One rear leg of a motion platform swings on a level hinge 75 mm above the floor, and this part carries that hinge in the base frame. Take the point under the hinge's middle as datum, x along the hinge and y rearward. Two pillow blocks, 33.3 mm from base to axis, stand at x ±62, each with M10 bolts at y ±47.5. Frame tubes 50 mm deep, from 28 to 78 above the floor, run along x with their near faces at y ±140. An M12 levelling foot, set from above, comes at x 0, y 62, and an M5 earth screw at x 22, y 80. The leg presses down with up to 3 kN, and along x with 285 N at up to 646 mm above the hinge. We need 100 a year, for dry rooms.

The pillow blocks set the top face at 75 - 33.3 = 41.7 mm above the floor, within the tubes' depth. A flat plate between the tubes, welded to their sides, does the job.

I size it as if the foot carried nothing. 3 kN in the middle of a 280 mm span gives 210 N m; on a plate 190 wide and 10 thick that is 66 MPa, or 132 if the side load puts it all on one half, below S235's 235. The width leaves 28 mm from the bolt holes to the edge and holds the whole of both pillow blocks' feet.

At 10 mm the plate also takes the threads itself: four M10, the M12 and the M5 go right through, so no nuts have to be held from below. It is laser-cut, drilled, tapped and tumbled before it is welded in and coated with the frame. For the coating its threads are plugged and a 12 mm circle round the M5 is masked on the top face, so that the earth terminal lies on bare steel.

The model, in FreeCAD:

```python
"""Rear foot pad. z = 0 is its underside, 31.7 mm above the floor; x and y are the brief's."""

import FreeCAD as App
import Part
from FreeCAD import Vector

TUBE_W = 30
PLATE = 10  # welded pads
REAR_LEG_Y = 535
LEGS = {"rear": (0, REAR_LEG_Y, 270)}
BAY = 310  # between the two cross tubes that carry a foot pad
FOOT_PAD_W, PAD_FOOT_OUT = 190, 62  # a leg's foot is set from above, through the leg's opening in the well
FOOT_THREAD = 12
PILLOW_BOLTS = 95
PILLOW_Y = 62
PILLOW_HOLES = [(sx * PILLOW_BOLTS / 2, sy * PILLOW_Y) for sx in (-1, 1) for sy in (-1, 1)]
PAD_EARTH_AT = (22, 80)  # earth screw in the rear foot pad


def turned(points, heading):
    rotation = App.Rotation(Vector(0, 0, 1), heading)
    return [tuple(rotation.multVec(Vector(x, y, 0)))[:2] for x, y in points]


heading = LEGS["rear"][2]
size = (FOOT_PAD_W, BAY - TUBE_W)
threads = {  # tapped holes by thread
    10: turned(PILLOW_HOLES, heading),
    FOOT_THREAD: turned([(-PAD_FOOT_OUT, 0)], heading),
    5: [PAD_EARTH_AT],
}

pad = Part.makeBox(size[0], size[1], PLATE, Vector(-size[0] / 2, -size[1] / 2, 0))
holes = [
    Part.makeCylinder(d / 2, PLATE + 2, Vector(x, y, -1))
    for d, places in threads.items()
    for x, y in places
]

result = pad.cut(holes)
Part.show(result)
```
